The lower of two plates that clamp a 3.1 kg quadcopter's arms between them, 28 mm apart. Origin: the rotors' centre, x forward.

- Four arm clamps, 40 x 33 mm, centred 97 mm out at 45° to x. Each has M3 bolts at its middle and on a 26 x 26.4 mm rectangle.
- The electronics tub above reaches from x -90 to 160 and is 84 mm wide; M3 bolts at (148, ±30).
- Below hang a charger, four M3 on a 62 mm square about (22, 0), and a receiver post, M3 at (-70, ±15).
- Passages: charger leads 10 mm at (33, 0), camera 13 mm at (141, 0), leads 6 mm at (-80, 27) and 7 mm at (68, -30).
- A 25 mm battery strap wraps round at x 6.5, where 92 mm is the widest allowed.
- Hard landing: 20 N m from one arm.
- Rain must drain from the tub. Bare leads may touch the plate. 50 a year.

The two plates take an arm's 20 N m as push and pull. Over 31 mm between their mid-planes that is 645 N along the plate. Across a lug 33 mm wide, less two bolt holes, 3 mm of sheet gives 80 mm² and 8 MPa, so strength doesn't ask for metal. Phenolic laminate also insulates where leads may chafe.

The outline is a rounded body, 258 x 92 mm, with four lugs exactly as wide as the clamps and ending where they end. Between the lugs the edge stays straight. The strap lies there, and the lugs keep it from sliding off forward or back. Inner corners have a 2.5 mm radius, so a 4.76 mm cutter can follow them.

All bolt holes are 3.2 mm. With five bolts in each clamp, a loose hole would let the arm shift. Three more holes of that size, two near the nose and one at the tail, drain the tub. Drilling and routing from sheet needs no tool of its own, so a hole can move when the electronics change.

The part in CadQuery (millimetres):

```python
"""Bottom plate."""

import cadquery as cq

SIDES = (-1, 1)


def grid(dx, dy):
    return [(a * dx / 2, b * dy / 2) for a in SIDES for b in SIDES]


def moved_to(place, points):
    return [(place[0] + x, place[1] + y) for x, y in points]


ARM_ANGLES = (45, 135, 225, 315)  # the first and last point forward
ARM_ROOT = 77
ARM_CLAMP = (40, 33, 14)
ARM_CLAMP_HOLES = [*grid(26, 26.4), (0, 0)]
ARM_CLAMP_R = ARM_ROOT + ARM_CLAMP[0] / 2
BODY_BACK, BODY_NOSE, BODY_W, BODY_CORNER, BODY_PLATE_T = -94, 164, 92, 18, 3
NOSE_BOLTS = [(148, -30), (148, 30)]
CHARGER_X = 22
CHARGER_HOLES = grid(62, 62)
CHARGER_WIRE_X = 33
CHARGER_WIRE_HOLE = 10
CAMERA_X = 141
LENS_D = 12
RECEIVER_X = -70
STEM_SCREW_Y = 15


def turned(angle):
    return cq.Location((0, 0, 0), (0, 0, 1), angle)


ARM_BOLTS = [
    (turned(a) * cq.Location((ARM_CLAMP_R + x, y, 0))).toTuple()[0][:2]
    for a in ARM_ANGLES
    for x, y in ARM_CLAMP_HOLES
]
BODY_BOLTS = ARM_BOLTS + NOSE_BOLTS
CHARGER_SCREWS = moved_to((CHARGER_X, 0), CHARGER_HOLES)
STEM_SCREWS = [(RECEIVER_X, s * STEM_SCREW_Y) for s in SIDES]
BELLY_OPENINGS = {CHARGER_WIRE_HOLE: (CHARGER_WIRE_X, 0), LENS_D + 1: (CAMERA_X, 0), 6: (RECEIVER_X - 10, 27), 7: (68, -30)}  # charger's leads, lens, sensor's and fan's lead
BELLY_DRAINS = [(RECEIVER_X - 10, -27), (128, -33), (128, 33)]


def rounded_plate(length, width, corner):
    return cq.Workplane("XY").rect(length, width).extrude(BODY_PLATE_T).edges("|Z").fillet(corner)


holes = CHARGER_SCREWS + STEM_SCREWS + BELLY_DRAINS
openings = BELLY_OPENINGS

plate = rounded_plate(BODY_NOSE - BODY_BACK, BODY_W, BODY_CORNER).translate(((BODY_BACK + BODY_NOSE) / 2, 0, 0))
for angle in ARM_ANGLES[:2]:
    arms = rounded_plate(2 * ARM_ROOT + 2 * ARM_CLAMP[0], ARM_CLAMP[1], 2)
    plate = plate.union(arms.rotate((0, 0, 0), (0, 0, 1), angle))

plate = (
    plate.edges("|Z")
    .filter(lambda e: abs(abs(e.Center().y) - BODY_W / 2) < 0.01 and abs(e.Center().x) < ARM_ROOT - 2)
    .fillet(2.5)
)

plate = plate.cut(cq.Workplane("XY").pushPoints(BODY_BOLTS + holes).circle(1.6).extrude(BODY_PLATE_T))
for d, point in openings.items():
    plate = plate.cut(cq.Workplane("XY").center(*point).circle(d / 2).extrude(BODY_PLATE_T))

result = plate
```
